- A rail across the front of a workbench, between a row of drawers above and more drawers and a door below.
- Measured from the bench's middle, the rail's front face and its underside:
  - corner posts 702 mm to each side, with slots 16.2 x 1.4 mm centred 25 mm up and just behind the face;
  - drawer fronts start 53 mm up, the door ends 3.5 mm down;
  - two partitions, front edges 28 mm behind the face, 223.5 to 243.5 mm to each side.
- The underside holds a door hinge bush, 8 mm in diameter, 214 mm left and 9 mm back, and a stop with a 26 x 3 mm tab, 150 mm left and 23 mm back.
- Each partition loads the rail with about 360 N downward. The stop takes about 410 N forward when someone leans on the open door.
- 300 a year; it is in full view.

The rail is a channel open to the rear, in 1.2 mm DC01 steel: two bends, laser cut, welded in and coated black.

Its 50 mm face fills the space between the fronts with about 3 mm of gap. Both flanges are 28 mm deep, so they reach the partitions and can be stitched to them. That shares the load and keeps the open section from twisting.

Bending is 360 N x 459 mm, which gives about 100 MPa at the bush hole, where the lower flange loses 8.2 mm of its width.

A 16 mm tab at each end enters the post and sets the height before welding. The bush hole and the stop's slot are cut together in the lower flange, with 0.2 mm of play, so pivot and stop keep their distance.

The part in OpenSCAD (millimetres):

```openscad
// Cross rail. Its face lies on y = 0 and its underside on z = 0.

$fn = 96;

T = 1.2;  // body, fronts and door
TAB = 16;  // tabs in slots locate the body's pieces for welding
TAB_OUT = T + 1;
TAB_PLAY = 0.2;
FRONT_W = 464;
GAP = 3;
BAY = FRONT_W + GAP;
OPENING = 3 * BAY + GAP;  // between the posts
BODY_D = 470;
FRONT_Y = -BODY_D / 2 + 10;  // fronts and rails stand back from the posts
RAIL_H = 50;
RAIL_D = 28;  // from the fronts to the partitions; the lock's cam passes 1 behind their flange
PLATE_T = 3;
DOOR_D = 20;
PIVOT_IN = 18;  // from the door's edge
PIVOT_BACK = 9;  // from the door's face
BUSH_D = 8;
STOP_TAB = 26;
STOP_X = 64;
STOP_Y = DOOR_D - PIVOT_BACK + 1.5 + PLATE_T;  // its rear face
PIVOT_X = PIVOT_IN - FRONT_W / 2;
PIVOT_Y = FRONT_Y + PIVOT_BACK;
STOP_AT = [PIVOT_X + STOP_X, PIVOT_Y + STOP_Y - PLATE_T / 2];
EPS = 0.01;

// For a hinge bush and a door stop, alike in floor and cross rail.
module hinge_holes() {
    translate([0, 0, -EPS])
        linear_extrude(T + 2 * EPS) {
            translate([PIVOT_X, PIVOT_Y])
                circle(d = BUSH_D + TAB_PLAY);
            translate(STOP_AT)
                square([STOP_TAB + TAB_PLAY, PLATE_T + TAB_PLAY], center = true);
        }
}

// Rectangle with its two corners on x = 0 rounded.
module front_rounded(size, r) {
    hull() {
        for (y = [r, size[1] - r])
            translate([r, y])
                circle(r);
        translate([r, 0])
            square([size[0] - r, size[1]]);
    }
}

// Section across the rail: depth along x, height along y.
module section() {
    difference() {
        front_rounded([RAIL_D, RAIL_H], 2 * T);
        translate([T, T])
            front_rounded([RAIL_D, RAIL_H - 2 * T], T);
    }
}

module tabs() {
    translate([0, T / 2, RAIL_H / 2])
        cube([OPENING + 2 * TAB_OUT, T, TAB], center = true);  // into the posts
}

module rail() {
    difference() {
        union() {
            rotate([90, 0, 90])
                linear_extrude(OPENING, center = true)
                    section();
            tabs();
        }
        translate([0, -FRONT_Y, 0])
            hinge_holes();
    }
}

rail();
```
